The power receptacle of a servo motor needs more depth than the housing's wall offers. This part carries it above the housing and encloses the leads.

Datum: the housing's flat top, at the receptacle's centre.
- Housing: a bare round seat, 33.4 across and 0.5 deep; four M3 threads, 6.5 deep, at ±15.3 both ways. Four 2.8 mm leads come out of a 28 x 12 slot, centred 2 mm off the datum across its length.
- A flat gasket lies on the housing around the seat and should be squeezed to 1.6.
- Receptacle: 38 square flange, 2.8 thick, with 3.4 holes over the M3 threads, on a gasket of 1.2. Its barrel is 26 across; barrel and solder cups reach 12 below the flange.
- The riser's top may be at most 41 above the datum.
- The part itself must be earthed to the housing; the receptacle is earthed through its screws.
- Hose water, 100 C. 3,000 a year.

It is a short square tube with long screw holes. Die casting in A380 makes all of that in one shot, with the holes cored, so only the two ends are turned.

A ring 33.1 mm across stands 2.1 below the foot and bears on the bare seat. That one ring centres the riser, earths it and stops it 1.6 above the housing, so the gasket's squeeze doesn't depend on the fitter.

The body is 22.6 high. The solder cups then end almost 14 mm above the seat, and the leads can spread from the slot to the pins. With that height an M3 x 35 screw with captive spring and plain washers, 1.3 thick together, passes through receptacle and riser and has 5.5 mm of thread in the housing, so one set of four holds both. Without the washers it would reach 6.8 deep and bottom in the 6.5 mm thread.

The bore opens from 30 at the foot to 32 at the top, which clears slot and barrel. The screw holes taper from 5 to 3.4 for their core pins.

The model, in FreeCAD:

```python
"""Riser. Z is up; z = 0 is the foot's face, 1.6 above the housing's flat top."""

import math
import FreeCAD as App
import Part
from FreeCAD import Vector

DRAFT = 1.5
HOUSING_W = 187
RISER_W = 40
RISER_H = 22.6
RISER_BORE = 30
RISER_PIN_D = 5  # the cored screw holes at the foot
FOOT_SET = 1.6
RISER_SEAT_D, RISER_SEAT_DEEP, RISER_PLAY = 33.4, 0.5, 0.3  # bare seat that locates and earths the riser and sets its gasket's squeeze
SOCKET_HOLES = 30.6
SOCKET_HOLE = 3.4
RISER_FOOT = HOUSING_W / 2 + FOOT_SET
RISER_SEAT = HOUSING_W / 2 - RISER_SEAT_DEEP


def polar(radius, degrees):
    return radius * math.cos(math.radians(degrees)), radius * math.sin(math.radians(degrees))


def corners_of(pcd):
    return [polar(pcd / 2, 45 + 90 * k) for k in range(4)]


SOCKET_SCREWS = corners_of(SOCKET_HOLES * math.sqrt(2))


def rounded_square(width, radius, z):
    """A wire at height z, centred on Z, with its corners rounded by radius."""
    arcs = []
    for k, (x, y) in enumerate(corners_of((width - 2 * radius) * math.sqrt(2))):
        points = []
        for degrees in (90 * k, 90 * k + 45, 90 * k + 90):
            dx, dy = polar(radius, degrees)
            points.append(Vector(x + dx, y + dy, z))
        arcs.append(points)
    edges = []
    for k, points in enumerate(arcs):
        edges.append(Part.Arc(*points).toShape())
        edges.append(Part.LineSegment(points[2], arcs[(k + 1) % 4][0]).toShape())
    return Part.Wire(edges)


def half_section(corners):
    """A face from corners (r, z), to be revolved about Z."""
    points = [Vector(r, 0, z) for r, z in corners]
    return Part.Face(Part.makePolygon(points + points[:1]))


CAP_STOCK = 0.4
RISER_RING_R, RISER_RING_H = (RISER_SEAT_D - RISER_PLAY) / 2, RISER_FOOT - RISER_SEAT
RISER_RING = [(RISER_RING_R - 0.3, -RISER_RING_H), (RISER_RING_R, 0.3 - RISER_RING_H), (RISER_RING_R, 0), (0.75 * RISER_W, 0)]


def riser_casting():
    """As it leaves the die, with stock on both faces."""
    height = RISER_H + 2 * CAP_STOCK
    inset = height * math.tan(math.radians(DRAFT))
    body = Part.makeLoft([
        rounded_square(RISER_W, 2.5, -CAP_STOCK),
        rounded_square(RISER_W - 2 * inset, 2.5 - inset, height - CAP_STOCK),
    ], True, True)
    foot = Vector(0, 0, -RISER_RING_H - CAP_STOCK)
    ring = Part.makeCone(RISER_RING_R + CAP_STOCK, RISER_RING_R + CAP_STOCK + 0.1, RISER_RING_H, foot)
    bore = Part.makeCone(RISER_BORE / 2, RISER_BORE / 2 + 1, RISER_RING_H + height, foot)
    pins = [Part.makeCone(RISER_PIN_D / 2, SOCKET_HOLE / 2, height, Vector(x, y, -CAP_STOCK)) for x, y in SOCKET_SCREWS]
    return body.fuse(ring).removeSplitter().cut([bore] + pins)


casting = riser_casting()
foot_cut = half_section([(0, -RISER_RING_H), *RISER_RING, (RISER_RING[-1][0], -RISER_RING_H - 1), (0, -RISER_RING_H - 1)]).revolve(Vector(0, 0, 0), Vector(0, 0, 1), 360)
top_cut = Part.makeBox(2 * RISER_W, 2 * RISER_W, CAP_STOCK + 1, Vector(-RISER_W, -RISER_W, RISER_H))
riser = casting.cut(foot_cut).cut(top_cut).removeSplitter()

result = riser
Part.show(result)
```
